This plate hangs under a drone and carries a lock ring with a 4 kg load, 118 N in a 3 g landing; 300 are needed a year, for outdoor use. From its centre, four rubber isolators with M4 studs hold it from above at (±24, ±30) mm, and two fixed safety bolts in 7 mm sleeves pass at (32, −19) and (−32, 19), free to move as the rubber works, with 12 mm washers below. The ring beneath hangs by three 6 mm pegs, 3.2 mm tall with washers on top, at radius 25 mm; they start at 10°, 130° and 250° and turn 40° between stops. Two 3 mm dowels at radius 11.8 mm (0° and 150°) and a contact block with a 12 mm tail, flattened 5 mm from centre on its −x side, must be held exactly.

All the interfaces are holes through one flat piece, so the plate is laser-cut from 6061-T6. Only the dowel holes need reaming afterwards.

The thickness is 3 mm. Pegs of 3.2 mm then leave the ring 0.2 mm of play, enough to turn freely without rattling much. Taking 118 N midway between isolator rows 60 mm apart gives 1.8 N m. Across the slotted middle, about 60 mm of metal, that is about 20 MPa.

Three curved slots, 6.3 mm wide, guide the pegs. Their ends stop the ring at 0° and 40°, so no separate stops are needed.

The safety holes are 9.5 mm. The sleeves keep 1.25 mm all round and stay clear while the rubber works, but the 12 mm washers can't pass if it tears.

The centre hole repeats the contact block's flat, which sets its angle. Outside, the plate measures 80 × 76 mm with 8 mm corners.

The model, in CadQuery:

```python
"""Payload plate."""

import math
import cadquery as cq

CLEAR = {3: 3.4, 4: 4.5}  # clearance holes
DOWEL_D = 3
ISOLATORS = [(x, y) for x in (-24, 24) for y in (-30, 30)]
MOUNT_PLATE = (80, 76)
MOUNT_T = 3
SAFETY_BOLTS = [(32, -19), (-32, 19)]
SAFETY_HOLE = 9.5
LOCK_SCREW_R = 25
LOCK_PEG_D = 6
TWIST = 40
LOCK_SCREWS = (10, 130, 250)
KEY_R = 11.8
KEY_ANGLES = (0, 150)
CONTACT_TAIL_D = 12
CONTACT_FLAT = 5


def polar(r, angle):
    return r * math.cos(math.radians(angle)), r * math.sin(math.radians(angle))


KEYS = [polar(KEY_R, a) for a in KEY_ANGLES]


def contact_tail(height, play=0):
    """Round, with a flat that clocks the contact block."""
    r, x = CONTACT_TAIL_D / 2 + play, -CONTACT_FLAT - play
    y = math.sqrt(r**2 - x**2)
    return (
        cq.Workplane("XY")
        .moveTo(x, -y)
        .threePointArc((r, 0), (x, y))
        .close()
        .extrude(height)
    )


def arc_slot(r, start, end, width, height):
    """A round-ended slot along an arc about the origin."""
    middle = (start + end) / 2
    inner, outer = r - width / 2, r + width / 2

    def tip(angle, direction):
        x, y = polar(r, angle)
        dx, dy = polar(width / 2, direction)
        return x + dx, y + dy

    return (
        cq.Workplane("XY")
        .moveTo(*polar(outer, start))
        .threePointArc(polar(outer, middle), polar(outer, end))
        .threePointArc(tip(end, end + 90), polar(inner, end))
        .threePointArc(polar(inner, middle), polar(inner, start))
        .threePointArc(tip(start, start - 90), polar(outer, start))
        .close()
        .extrude(height)
    )


plate = (
    cq.Workplane("XY")
    .box(*MOUNT_PLATE, MOUNT_T, centered=(True, True, False))
    .edges("|Z")
    .fillet(8)
)
for a in LOCK_SCREWS:
    plate = plate.cut(arc_slot(LOCK_SCREW_R, a, a + TWIST, LOCK_PEG_D + 0.3, MOUNT_T))  # their ends stop the ring
plate = plate.cut(contact_tail(MOUNT_T, 0.1))
plate = (
    plate.faces(">Z")
    .workplane(origin=(0, 0, MOUNT_T))
    .pushPoints(ISOLATORS)
    .hole(CLEAR[4])
    .pushPoints(SAFETY_BOLTS)
    .hole(SAFETY_HOLE)
    .pushPoints(KEYS)
    .hole(DOWEL_D)
)

result = plate
```
